Fixed steel pins of 1.995 mm carry the gears of a hobby servo, and their ends must be held in a glass-filled plastic case that would creep under so thin a pin. This part sits between pin and plastic, in a blind seat 3.47 mm across and 1.6 mm deep inside a round boss 5.4 mm across. The worst end pushes sideways with about 110 N at stall; a gear may rub lightly on the exposed face, which is greased. Two of the three pieces meet their pin blind as the case closes. A servo takes three, which makes 300,000 a year.

The aim is to spread 110 N over more plastic. Bare, the pin would press with 110 / (2 x 1.6) = 34 MPa. A bush of 3.5 mm outside diameter brings that to 20 MPa and still leaves 0.9 mm of boss round the crests of its knurl.

Brass C360 suits the rubbing face and the quantity: the bush is turned, knurled, drilled and reamed from bar in one holding, so bore and outside share an axis and the gear centres stay true.

The bore is 2.00 mm, a push fit for the ground pin. It runs straight through, and the bottom of the seat stops the pin. The 1.7 mm length leaves the exposed face 0.1 mm proud of the boss, so a gear rubs on brass and not on plastic.

The two ends differ. The exposed one has a 0.3 mm funnel in the bore, which catches a pin that nobody can see. The other has a chamfer outside, 0.25 mm at the crests, to start the bush squarely in the plastic.

The outside has a straight knurl with crests 0.05 mm proud, 3.6 mm across. A smooth bush would be only 0.03 mm larger than the seat, which the spread of the moulding and creep can use up, so it could turn or drop out of the open case. The crests are 0.13 mm larger than the seat and bite 0.065 mm into its wall all round, and the grooves between them take in some of the plastic that they push aside. The knurl is rolled before the bore is drilled, so that it can't squeeze the bore.

The model, in CadQuery:

```python
"""Pin bush. The end that leads into the plastic is up; the mouth that takes the pin is at z = 0."""

import math

import cadquery as cq

LEAD_IN, SMALL_LEAD_IN = 0.3, 0.2  # chamfers of bores, seats and ends; the small one where the rim is thin
BUSH_BORE = 2.0
BUSH_D = 3.5
KNURL_H, KNURL_CRESTS = 0.05, 36  # rolling lifts the crests over BUSH_D as far as it sinks the grooves under it
BUSH_L = 1.7


def knurl():
    """Outline of the straight knurl, crest and groove by turns."""
    radii = [BUSH_D / 2 + KNURL_H, BUSH_D / 2 - KNURL_H] * KNURL_CRESTS
    angles = [n * math.pi / KNURL_CRESTS for n in range(len(radii))]
    corners = [(r * math.cos(a), r * math.sin(a)) for r, a in zip(radii, angles)]
    return cq.Workplane("XY").polyline(corners).close()


# The chamfer of the leading end, cut across crests and grooves alike
end_r = BUSH_D / 2 - SMALL_LEAD_IN
end_cone = cq.Workplane(obj=cq.Solid.makeCone(end_r + BUSH_L, end_r, BUSH_L))

bush = (
    knurl()
    .extrude(BUSH_L)
    .intersect(end_cone)
    .faces("<Z")
    .workplane(origin=(0, 0, 0))
    .hole(BUSH_BORE)
    .faces("<Z")
    .edges("%CIRCLE")
    .chamfer(LEAD_IN)
)

result = bush
```
